Panel for the back of a small 12 V robot, where the user switches it on, charges it and changes fuses; 60 a year. Seen from behind, x runs to the right from the middle; heights are above the ground.

- Mounts on two slotted posts, 20 wide, at x = ±86.5, with M5 slot nuts at any height from 33 to 161.
- A plate hangs above it, underside at 158. A ribbon cable crosses the floor beneath, up to 37 high.
- Carries two fuse holders (15 mm thread, 18 mm flange), a rocker switch (cut-out 19.2 × 13, snaps into 2 mm), a charging socket (8 mm thread) and a grommet (10 mm hole, 2 mm panel).
- The battery's plus lead starts at x = −68, height 148, some 80 mm ahead. It is unprotected as far as the main fuse.
- A stop button's contacts hang almost 9 mm behind the panel, within x = ±20 and down to 114. Their wires come through the panel.

Switch and grommet both want a 2 mm panel, so this is 2 mm 5052 sheet, laser cut and tumbled. It is 193 mm wide, flush with the posts, and runs from 40 to 156 mm high. That clears the hanging plate by 2 mm and leaves the ribbon its gap. Four M5 screws hold it, at heights of 60 and 140.

The unprotected lead decides the layout. The main fuse goes at x = −63, height 143, almost straight behind the plus pole, so that lead stays short. The second fuse is beside it, lower and further in.

Nothing that sticks out can sit in the middle, because the stop button hangs there. The switch and charging socket therefore go to the right, at x = 38 and 62. Only the grommet is central, at height 100, just below the contacts whose wires it passes.

The part in build123d (millimetres):

```python
"""Rear panel, drawn flat: y is the height above the ground, and z points to the rear."""

from build123d import *

CLEAR = {2: 2.4, 2.5: 2.9, 3: 3.4, 4: 4.5, 5: 5.5}  # clearance holes
POST_X = 86.5
EAR_X = 96.5
REAR_T, REAR_LOW, REAR_TOP, REAR_SCREW_ZS = 2, 40, 156, (60, 140)
FUSES_AT, MAIN_SWITCH_AT, CHARGE_AT, GROMMET_AT = [(-63, 143), (-46, 121)], (38, 132), (62, 132), (0, 100)


def both(*points):
    """The points and their images across the y axis."""
    return list(dict.fromkeys((s * x, y) for x, y in points for s in (1, -1)))


def whole(half):
    """An outline from its right half."""
    right = [p for p in half if p[0]]
    return right + [(-x, y) for x, y in reversed(right)]


def all_round(quarter):
    """An outline from one quarter."""
    inner = [p for p in quarter if p[0] and p[1]]
    return whole(inner + [(x, -y) for x, y in reversed(inner)])


def outline(points, radius=0):
    """A face through the points, with rounded corners."""
    if sum(a[0] * b[1] - a[1] * b[0] for a, b in zip(points, points[1:] + points[:1])) < 0:
        points = points[::-1]
    with BuildSketch(mode=Mode.PRIVATE) as sketch:
        Polygon(*points, align=None)
        if radius:
            fillet(sketch.vertices(), radius)
    return sketch.sketch


def holes(points, d):
    with Locations(*points):
        Hole(d / 2)


def windows(points, w, h, radius, depth):
    for place in points:
        extrude(Location(place) * outline(all_round([(w / 2, h / 2)]), radius), amount=depth, mode=Mode.SUBTRACT)


with BuildPart() as panel:
    extrude(outline(whole([(EAR_X, REAR_LOW), (EAR_X, REAR_TOP)]), 5), amount=REAR_T)
    holes(both(*[(POST_X, z) for z in REAR_SCREW_ZS]), CLEAR[5])
    holes(FUSES_AT, 15.2)
    holes([CHARGE_AT], 8.2)
    holes([GROMMET_AT], 10)
    windows([MAIN_SWITCH_AT], 19.2, 13, 0, REAR_T)  # 21 x 15 rocker switch

result = panel.part
```
